A plug-in module is held in its bay by this part and freed by a thumb. Coordinates in mm from the module's lower front left corner: x right, y rear, z up.

- Left wall: inner face x 0.8, outer face x 0. Countersunk 2.2 mm holes for 2 mm rivets at y/z 119/24, 131/20, 131/28.5. Slot y 171.6–180.4, z 35.6–37.2.
- The bay's window has its rear edge at y 180.5; reach 2 to 3 mm out, spring in on insertion, and retract inside the outer face.
- Rear panel at y 185: opening x 1–13.2, z 35.6–38.6. A mains inlet below reaches z 32.8.
- Thumb cap: slot from y 204, 11.5 deep, 4.7 wide about x 13.1, 0.9 high about z 36.4; behind it a pocket, x 13.5–16.3, for retention.
- Thumb force 5–20 N toward +x at y 211.
- Holds a 100 N pull.
- 300,000 a year.

Catch, spring and arm can be one strip: 0.8 mm stainless spring steel 301, full hard, from a progressive die. An upright leaf is riveted to the wall. Its top edge folds at an inner radius of 3.2 (4 t) into a flat arm, which is stiff sideways and passes above the inlet.

The leaf flexes between y 131 and 150, 16.8 wide. Bringing the 2.2 mm catch 0.6 mm inside the wall's face takes 4.2°, or 190,000 × 0.72 × 0.073 / (19 × 70) = 7.5 N at the thumb. Stress across the rivet holes is about 450 MPa. The catch has a ramp in front and a square rear edge, so a pull can't cam it in.

Behind the panel the arm steps sideways to a 4.6 mm tongue, split by a slit. The 2.6 mm blade takes the thumb's push; the 1 mm prong carries a 0.6 barb that keeps the cap on. The prong is strained about 0.6% as the cap goes on, which needs a trial.

CAD program (FreeCAD, mm):

```python
"""Latch."""

import math

import FreeCAD as App
import Part
from FreeCAD import Vector

L = 185
T = 0.8  # sheet
LEAF_T, LEAF_R = 0.8, 3.2  # full-hard strip, inner bend radius
LEAF_Y, LEAF_Z, FOLD_Y, ARM_Z, ARM_WIDE = (115, 166), 16, 150, 36, 12.5
RIVET_D, RIVETS = 2, ((119, 24), (131, 20), (131, 28.5))
CATCH_Y = (172, 180)
CATCH_OUT = 2.2
ARM_X, STEP_Y, TONGUE_X = (2.6, 10), (191, 201.8), (10.8, 15.4)  # the arm steps sideways to the cap's tongue
CAP_AT = (13.1, 204)
CAP_GRIP, BARB, BARB_L, CAP_PLAY, PRONG = 11.5, 0.6, 1.7, 0.05, 1  # a stiff blade takes the thumb, a barbed prong keeps the cap on
LEAF_B = LEAF_T + LEAF_R


def outline(*corners):
    """A face from its corners, each (u, v) or (u, v, radius)."""
    points = [Vector(corner[0], corner[1], 0) for corner in corners]
    turns = []
    for i, corner in enumerate(corners):
        point = points[i]
        if len(corner) == 2:
            turns.append((point, None, point))
            continue
        radius = corner[2]
        back = (points[i - 1] - point).normalize()
        ahead = (points[(i + 1) % len(points)] - point).normalize()
        half = back.getAngle(ahead) / 2
        start = point + back * (radius / math.tan(half))
        middle = point + (back + ahead).normalize() * (radius / math.sin(half) - radius)
        end = point + ahead * (radius / math.tan(half))
        turns.append((start, middle, end))
    edges = []
    for i, (start, middle, end) in enumerate(turns):
        edges.append(Part.LineSegment(turns[i - 1][2], start).toShape())
        if middle is not None:
            edges.append(Part.Arc(start, middle, end).toShape())
    return Part.Face(Part.Wire(edges))


x, z, barb_y = T + LEAF_B, ARM_Z - LEAF_R, CAP_AT[1] + CAP_GRIP + CAP_PLAY
tip, butt, slit = barb_y + BARB_L, barb_y - 2 * CAP_PLAY, (TONGUE_X[1] - 2 * PRONG, TONGUE_X[1] - PRONG)

leaf_face = outline((LEAF_Y[0], LEAF_Z, 2), (FOLD_Y, LEAF_Z, 5), (LEAF_Y[1], z - 6, 2), (LEAF_Y[1], z), (LEAF_Y[0], z, 2))
leaf_face.Placement = App.Placement(Vector(T, 0, 0), App.Rotation(Vector(1, 1, 1), 120))  # u along Y, v along Z
leaf = leaf_face.extrude(Vector(LEAF_T, 0, 0))
for rivet_y, rivet_z in RIVETS:
    leaf = leaf.cut(Part.makeCylinder(RIVET_D / 2 + 0.05, LEAF_T, Vector(T, rivet_y, rivet_z), Vector(1, 0, 0)))

bend = Part.makePlane(LEAF_T, LEAF_Y[1] - FOLD_Y, Vector(x - LEAF_B, FOLD_Y, z)).revolve(
    Vector(x, FOLD_Y, z), Vector(0, 1, 0), 90
)

# arm: barbed tongue, and the catch with its ramp
arm_face = outline(
    (x, FOLD_Y), (ARM_WIDE, FOLD_Y, 2), (ARM_WIDE, CATCH_Y[0] + 2, 5), (ARM_X[1], L - 1, 2), (ARM_X[1], STEP_Y[0], 1),
    (TONGUE_X[1], STEP_Y[0], 1.5), (TONGUE_X[1], barb_y), (TONGUE_X[1] + BARB, barb_y), (TONGUE_X[1] + BARB, barb_y + 0.5),
    (TONGUE_X[1] - 0.1, tip, 0.4), (slit[1], tip, 0.4), (slit[1], CAP_AT[1], 0.45), (slit[0], CAP_AT[1], 0.45), (slit[0], butt, 0.4),
    (TONGUE_X[0], butt, 0.8), (TONGUE_X[0], STEP_Y[1], 0.5), (ARM_X[0], STEP_Y[1], 1.5), (ARM_X[0], CATCH_Y[1], 0.5), (-CATCH_OUT, CATCH_Y[1], 0.3),
    (-CATCH_OUT, CATCH_Y[1] - 1.5, 1), (T, CATCH_Y[0] + 0.5), (x, CATCH_Y[0] - 3, 2),
)
arm_face.translate(Vector(0, 0, ARM_Z))
arm = arm_face.extrude(Vector(0, 0, LEAF_T))

result = leaf.fuse(bend).fuse(arm).removeSplitter()
Part.show(result)
```
